- Holds a stepper motor in line with a ball screw at the rear of an arm.
- Datum: screw axis at x 0, z 0; y runs back along it (mm).
- Motor: NEMA 17, 42.3 square, M3 holes on a 31 square, pilot 22 × 2, face at y 114; 0.36 kg, 0.42 N m.
- Disc coupling: 16 diameter, y 83 to 103. Its clamp screws must be reachable.
- A bearing block ends at y 82 with two 3 mm dowels standing 6 proud at x ±13.5, z −7.
- The arm plate's top is at z −13, x ±25, and it ends at y 104. M4 threads at x ±19.5, y 93.
- Motor and coupling should come off together for service.
- Clean indoor air.
- Quantity: 40 a year.

Alignment matters more than strength here: 0.42 N m and 0.36 kg are small loads, but a motor out of line wears the coupling. The adapter is therefore one block, milled from 6061-T6 and anodised black, with no joint between motor face and dowels.

A 50 mm wide sole sits on the arm plate and butts against the bearing block. Two reamed holes slip over its dowels, which point backward. With two M4 screws out and the coupling's front clamp loosened, adapter, motor and coupling slide off to the rear.

Behind the sole the body lifts 1.5 mm off the plate, so only the sole seats. The upright motor plate is 5 mm thick, with a 22.05 mm register for the pilot.

A well 20 mm wide, open at the top, gives the coupling 2 mm at each side and 1 mm below, and lets a key reach the clamp screws. The motor plate's 17 mm hole lets the coupling through.

The model, in FreeCAD:

```python
"""Motor adapter."""

import FreeCAD as App
import Part
from FreeCAD import Vector

DOWN = Vector(0, 0, -1)
FRONT = Vector(0, -1, 0)
BACK = Vector(0, 1, 0)
SIDES = (-1, 1)
CLEAR = {2: 2.4, 2.5: 2.9, 3: 3.4, 4: 4.5, 5: 5.5, 6: 6.6}  # clearance holes, ISO 273
COUNTERBORE = {2: 4.4, 3: 6, 4: 7.5, 5: 10, 6: 11}
LEAD_IN = 0.4
SLIP = 0.02
B626 = (6, 19, 6, 10.2)
NEMA17 = dict(side=42.3, length=40, holes=31, pilot=22, boss=2, shaft=5, out=18, flat=4.5, front=8, rear=3, corner=4.5, screw=3, deep=4.5)
ARM_HALF = 25
PLATE_Z = (-23, -13)
END_DOWELS = [(side * 13.5, -7) for side in SIDES]
RETAINER_Y = (50, 64)
NIP = 0.2
BEARING_PAIR = (RETAINER_Y[1], RETAINER_Y[1] + B626[2])
LOCK_NUT_Y = BEARING_PAIR[1] + B626[2]
SUPPORT_Y = (RETAINER_Y[1] + NIP, 82)
ADAPTER_LOW, ADAPTER_SOLE, MOTOR_PLATE = 3, (SUPPORT_Y[1], 98), (109, 114)
WELL_HALF, WELL_FRONT, WELL_FLOOR = 10, LOCK_NUT_Y + 1, -9
ADAPTER_SCREWS = [(side * 19.5, 93, -2) for side in SIDES]
COUPLING_D = 16


def block(x, y, z):
    """A box between two values of x, of y and of z."""
    return Part.makeBox(x[1] - x[0], y[1] - y[0], z[1] - z[0], Vector(x[0], y[0], z[0]))


def both(half):
    return -half, half


def on(points, way, distance):
    """The points, moved along way."""
    return [Vector(*point) + way * distance for point in points]


def holes(points, way, d, depth, mouth=0):
    """Plain holes; mouth is the diameter of a 90 degree lead-in or countersink."""
    tools = []
    for point in points:
        tools.append(Part.makeCylinder(d / 2, depth, Vector(*point), way))
        if mouth:
            tools.append(Part.makeCone(mouth / 2, d / 2, (mouth - d) / 2, Vector(*point), way))
    return tools


def reamed(points, way, d, depth):
    return holes(points, way, d, depth, d + 2 * LEAD_IN)


def counterbored(points, way, m, depth, above):
    """Clearance holes from the heads' seats, with counterbores that reach so far above them."""
    return holes(points, way, CLEAR[m], depth) + holes(on(points, way, -above), way, COUNTERBORE[m], above)


def recess(x, y, z, radius):
    """A milled pocket with round upright corners."""
    pocket = block(x, y, z)
    return pocket.makeFillet(radius, [e for e in pocket.Edges if e.BoundBox.ZLength > 1])


def square(size, z=0):
    """The four corners of a motor's hole pattern."""
    return [(i * size / 2, j * size / 2, z) for i in SIDES for j in SIDES]


flange = NEMA17["side"] / 2

# it slides off to the rear with the motor and the coupling
adapter = block(both(flange), MOTOR_PLATE, both(flange))
adapter = adapter.makeChamfer(2, [e for e in adapter.Edges if e.BoundBox.YLength > 1])
adapter = adapter.multiFuse([
    block(both(ARM_HALF), ADAPTER_SOLE, (PLATE_Z[1], ADAPTER_LOW)),
    block(both(flange), (ADAPTER_SOLE[1], MOTOR_PLATE[0]), (PLATE_Z[1] + 1.5, ADAPTER_LOW)),
]).removeSplitter()
adapter = adapter.cut(recess(both(WELL_HALF), (WELL_FRONT, MOTOR_PLATE[0]), (WELL_FLOOR, ADAPTER_LOW), 4.5))

cuts = holes([(0, MOTOR_PLATE[1], 0)], FRONT, NEMA17["pilot"] + 0.05, NEMA17["boss"] + 0.5)  # NEMA 17
cuts += holes([(0, MOTOR_PLATE[1], 0)], FRONT, COUPLING_D + 1, MOTOR_PLATE[1] - MOTOR_PLATE[0] + 3)
cuts += holes([(x, MOTOR_PLATE[1], z) for x, z, _ in square(NEMA17["holes"])], FRONT, CLEAR[3], MOTOR_PLATE[1] - MOTOR_PLATE[0])
cuts += counterbored(ADAPTER_SCREWS, DOWN, 4, ADAPTER_SCREWS[0][2] - PLATE_Z[1], ADAPTER_LOW - ADAPTER_SCREWS[0][2])
cuts += reamed([(x, ADAPTER_SOLE[0], z) for x, z in END_DOWELS], BACK, 3 + SLIP, 7.5)  # they hold the motor in line with the screw
for tool in cuts:
    adapter = adapter.cut(tool)

result = adapter.removeSplitter()
Part.show(result)
```
